- Stiff base under the soft fork that holds a drone's action camera, floating on three rubber dampers.
- Datum: the rear damper's axis, x right, y forward, mm.
- The other two dampers are at (±20.7, 25.5). All three have 9 mm necks and 12 mm flanges, and button into this part; their groove is made to suit it.
- The fork lies on top and is held by M3 screws from below at (±7.6, 12.3).
- Two frame screws lie under it at (±4, 20.7); a 2 mm hex key must reach them from above.
- Load: a 155 g camera, and in a crash 76 N from the side, 50 mm above this part. Hit from ahead, the camera folds on its bolt first.
- The maker doesn't work carbon fibre. Price matters.
- 2,000 a year, for dry use up to 40 °C.

A flat plate does this job, so I rout it from 2 mm glass-epoxy laminate (FR4): stiff beside rubber, light and cheap. The glass calls for carbide cutters and dust extraction.

The knock from the side puts 76 × 50 / 41.4 = 92 N on one front damper. The weakest section runs aslant through the fork's screw hole and the key hole beside it. It is 18.8 mm long, net of both holes, and the damper's axis lies 17.2 mm outside it, so the stress is 92 × 17.2 / (18.8 × 2² / 6) = 126 MPa. FR4 stands about 340 MPa, 2.7 times as much. Phenolic laminate is cheaper still, but it stands only about 100 MPa, too little for that knock by about a quarter.

The outline is a triangle with hollow sides. Its ears have a radius of 7.3 mm round the 9 mm damper holes, which supports the whole 12 mm flange. Two 3.2 mm holes take the fork's screws. Two 4.4 mm holes let the hex key through, so the frame can be opened without taking the camera mount apart.

CAD program (FreeCAD, mm):

```python
"""Carrier, routed from FR4 sheet. The origin is the drone's middle, 33 mm behind the rear damper's axis; z runs up from the underside."""

import math
import FreeCAD as App
import Part
from FreeCAD import Vector

WHEELBASE = 152
ARM = WHEELBASE / 2
MOTOR_XY = ARM / math.sqrt(2)
M3_CLEAR = 3.2
END_POST_X = 4
NOSE_POSTS = [(x * END_POST_X, MOTOR_XY) for x in (1, -1)]
DAMPER_X, DAMPER_Y, REAR_DAMPER_Y = 20.7, 58.5, 33
DAMPERS = [(DAMPER_X, DAMPER_Y), (-DAMPER_X, DAMPER_Y), (0, REAR_DAMPER_Y)]
DAMPER_NECK = 9
CARRIER_T, CARRIER_MARGIN, KEY_HOLE = 2, 1.3, 4.4
FORK_EAR_R = 6
FORK_WAIST, FORK_BROW, FORK_NOTCH = (29, 33.5, -20), (12.5, 61.5, 3), (6.3, 64.8, -3.5)
PRONG_Y = 45.3
SOLE_SCREWS = [(x * 7.6, PRONG_Y) for x in (1, -1)]  # under the outer prongs


def flipped(points):
    """The same outline on the left side."""
    return [(-x, *rest) for x, *rest in reversed(points)]


def symmetric(half):
    """A whole outline from its right half."""
    return half + flipped([p for p in half if p[0]])


def joined(arcs):
    """The face inside arcs (start, middle, end) and the straight lines between them."""
    edges = []
    for (start, middle, end), following in zip(arcs, arcs[1:] + arcs[:1]):
        if (end - start).Length > 1e-6:
            edges.append(Part.Arc(start, middle, end).toShape())
        if (following[0] - end).Length > 1e-6:
            edges.append(Part.LineSegment(end, following[0]).toShape())
    return Part.Face(Part.Wire(edges))


def belt(circles, grow=0.0):
    """The outline that runs anticlockwise round circles (x, y, radius); a negative radius is a hollow."""
    circles = [(x, y, r + grow) for x, y, r in circles]
    normals = [math.atan2(y1 - y0, x1 - x0) - math.acos((r0 - r1) / math.hypot(x1 - x0, y1 - y0)) for (x0, y0, r0), (x1, y1, r1) in zip(circles, circles[1:] + circles[:1])]
    arcs = []
    for k, (x, y, r) in enumerate(circles):
        sweep = math.copysign((math.copysign(1, r) * (normals[k] - normals[k - 1])) % math.tau, r)
        arcs.append(tuple(Vector(x + r * math.cos(a), y + r * math.sin(a), 0) for a in (normals[k - 1], normals[k - 1] + sweep / 2, normals[k])))
    return joined(arcs)


MOUNT_OUTLINE = symmetric([(*DAMPERS[2], FORK_EAR_R), FORK_WAIST, (*DAMPERS[0], FORK_EAR_R), FORK_BROW, FORK_NOTCH])

carrier = belt(MOUNT_OUTLINE, CARRIER_MARGIN).extrude(Vector(0, 0, CARRIER_T))
for places, d in ((DAMPERS, DAMPER_NECK), (NOSE_POSTS, KEY_HOLE), (SOLE_SCREWS, M3_CLEAR)):
    for x, y in places:
        carrier = carrier.cut(Part.makeCylinder(d / 2, CARRIER_T + 2, Vector(x, y, -1)))

result = carrier
Part.show(result)
```
